We need 400 hinge pins a year for the ankles of a walking robot. From the pin's middle, a steel block holds it out to 9 mm on each side in an 8.02 mm bore. Needle rollers for an 8 mm shaft run straight on it from 10.1 to 18.1 mm, in a fork whose outer faces are at 19 mm. An M4 set screw in the block, with a point of 2.5 mm diameter and 1.25 mm length, meets the pin at its middle. The fork swings through 70 degrees under 1.35 kN, shared by both sides, and the pin must stay in even if the screw loses its grip.

Needles running directly on the pin need a hard, round surface, so it is turned from 100Cr6, hardened through and ground centreless to 8 mm. Half the load acts in the middle of each needle bearing, 14.1 mm from the pin's middle. If the block bears evenly along its bore, the weakest section, a groove at the middle, sees 675 x 9.6 / 23.4 = 277 MPa of bending, which hardened 100Cr6 takes with room for landings.

A length of 36 mm covers the needles almost to their end and stays 1 mm inside the fork's faces, so nothing rubs. The ends have 0.4 mm chamfers to enter the needles. A groove 2.6 mm wide and 6.2 mm in diameter runs round the middle. The screw's point stands in it with 0.1 mm of play, so it blocks the pin by its shape, and the pin goes in at any angle.

The model, in CadQuery:

```python
"""Ankle pitch pin. Hardened and ground, as the needles' race. The set screw's point stands in its groove, so it can't walk out even if the screw has lost its grip."""

import cadquery as cq

ANKLE_PIN = 8
PITCH_PIN_L = 36
PIN_GROOVE = (6.2, 2.6)
PIN_END = 0.4

length = PITCH_PIN_L

root, wide = PIN_GROOVE

pin = (
    cq.Workplane("XY")
    .circle(ANKLE_PIN / 2)
    .extrude(length / 2, both=True)
    .faces("<Z or >Z")
    .edges()
    .chamfer(PIN_END)
)

groove = (
    cq.Workplane("XY")
    .circle(ANKLE_PIN / 2 + 1)
    .circle(root / 2)
    .extrude(wide / 2, both=True)
)

result = pin.cut(groove)
```
